Top end of a mast on which a saw carriage runs. Datum: middle of the mast's top rear edge.

- Mast sides: steel angles 3 mm thick, 280 mm over both. Each has a 28 mm rear flange and a 45 mm side flange, and ends 3 mm below the top.
- Two guide-rod supports stand on the front of the rear wall, 84 mm either side of the middle and 26 mm down. Each is 48 mm wide and 16 mm high, with M5 fixings 38 mm apart. Load: 150 N each.
- Two ears for a chain wheel, each 8 mm thick, are welded inside, with their right faces 14 and 50 mm left of the middle. They pull down with 2.2 kN at peak, 40 mm forward.
- A bar on top is held by two M6 bolts, 242 mm apart and 24 mm forward. It presses down with 350 N.
- The carriage's plate passes 4 mm behind the rear face. Its two spacers, 50 mm wide and 84 mm either side of the middle, run in the rear wall's own plane. They come up to 44 mm below the top, where the carriage meets rubber buffers 10 mm thick.
- 400 a year, painted, dusty sites.

One bent angle of S235, 5 mm thick, does all of this. Its top flange is 47 mm deep and its rear leg 40 mm high. The ears can be welded to both, so the chain's pull runs into the leg in its own plane instead of bending the flange alone. The left ear stands 2 mm from the left support, so it is welded to the leg on its right face only.

The pull also stands 39.5 mm in front of the leg's middle and twists the angle with 2200 × 39.5 = 87 N·m. The nearer side takes 57 N·m of it. In an open angle of 3 mm, as thick as the sides, that would make a shear of about 235 N/mm², and S235 yields at 136. So the sheet is 5 mm thick, and the shear is about 84 N/mm². Its inner faces lie 3 mm inside the datum, where they meet the sides' ends and the supports, so it stands 2 mm above the datum and 2 mm behind it. The carriage's plate still has 2 mm behind it. The bend's inside radius is 5 mm, so the ears' designer is asked to cut 6 mm off their top rear corners.

The leg is 224 mm wide and fits between the sides' rear flanges, flush with their front faces. The top flange runs out to 280 mm as wings over the ends of the sides. The wings stop 16 mm short of the leg's rear face, clear of the bend, with rounded notches.

The supports end 34 mm down and the leg 38 mm down, so 4 mm of leg remains below them. That leaves 6 mm to the carriage's spacers when the carriage meets its buffers. A leg that ended 43 mm down would leave only 1 mm, and the rubber gives more than that, so the spacers would strike it. The supports' fixings are pressed studs in 5 mm holes, so no bolt head stands in the carriage's way. Two 6.6 mm holes take the bar's bolts.

The part in OpenSCAD (millimetres):

```openscad
/* Mast head. Its origin is the middle of the mast's top rear edge; z points down, y to the rear and x to the left. */

$fn = 96;
eps = 0.01;

SIDES = [-1, 1];
CLEAR_6 = 6.6;  // ISO 273 medium
BLOCK_L = 44;
SUPPORT_L = 16;
SUPPORT_HOLES = 38;
MAST_W = 280;
MAST_TOP = 1535;
MAST_FRONT = 403;
MAST_ANGLE = [28, 45];
MAST_T = 3;
MAST_LEG = 40;  // the leg ends 38 below the mast's top, clear of the carriage's spacers
HEAD_T = 5;  // the chain's pull twists the head, so it is thicker than the sides
MAST_X = MAST_W / 2;
MAST_BACK = MAST_FRONT + MAST_ANGLE[1];
MAST_FACE = MAST_BACK - MAST_T;
GUIDE_X = 84;
CEILING_Y = 424;
CEILING_BOLTS = 242;
FEED_TRAVEL = 1200;
FEED_BLOCKS = 122;
BUFFER_RING = [32, 10];
SPACER_L = FEED_BLOCKS + BLOCK_L;
SUPPORT_REACH = (FEED_TRAVEL + SPACER_L + SUPPORT_L) / 2 + BUFFER_RING[1];
LOW_SUPPORT_Z = 107;
CARRIAGE_Z = LOW_SUPPORT_Z + SUPPORT_REACH;
SUPPORT_Z = [LOW_SUPPORT_Z, CARRIAGE_Z + SUPPORT_REACH];

SUPPORT_STUD_X = [for (s = SIDES, side = SIDES) s * GUIDE_X + side * SUPPORT_HOLES / 2];
t = HEAD_T;
proud = t - MAST_T;  // the inner faces keep to the sides and supports, so the head stands out above and behind
support_height = MAST_TOP + proud - SUPPORT_Z[1];

depth = MAST_FACE + t - MAST_FRONT;
relief = 3 * t + 1;
fold_w = MAST_W - 2 * MAST_ANGLE[0];

function arc(c, r, from, to, steps = 24) =
    [for (i = [0:steps]) let (a = from + (to - from) * i / steps) c + r * [cos(a), sin(a)]];

// The section of the sheet with a square bend of inside radius t.
module fold() {
    centre = [-2 * t, 2 * t];
    polygon(concat(
        [[-depth, 0]],
        arc(centre, 2 * t, -90, 0),
        [[0, MAST_LEG], [-t, MAST_LEG]],
        arc(centre, t, 0, -90),
        [[-depth, t]]
    ));
}

// The flat top, with rounded inner corners where it widens over the sides.
module top() {
    offset(r = -t) offset(delta = t) {
        translate([-MAST_X, -depth]) square([MAST_W, depth - relief]);
        translate([-fold_w / 2, -depth]) square([fold_w, depth - 2 * t]);
    }
}

translate([0, proud, -proud])
difference() {
    union() {
        rotate([90, 0, 90]) linear_extrude(fold_w, center = true) fold();
        linear_extrude(t) top();
    }
    for (x = SUPPORT_STUD_X)
        translate([x, eps, support_height]) rotate([90, 0, 0])
            cylinder(d = 5, h = t + 2 * eps);
    for (s = SIDES)
        translate([s * CEILING_BOLTS / 2, CEILING_Y - MAST_FACE - t, -eps])
            cylinder(d = CLEAR_6, h = t + 2 * eps);
}
```
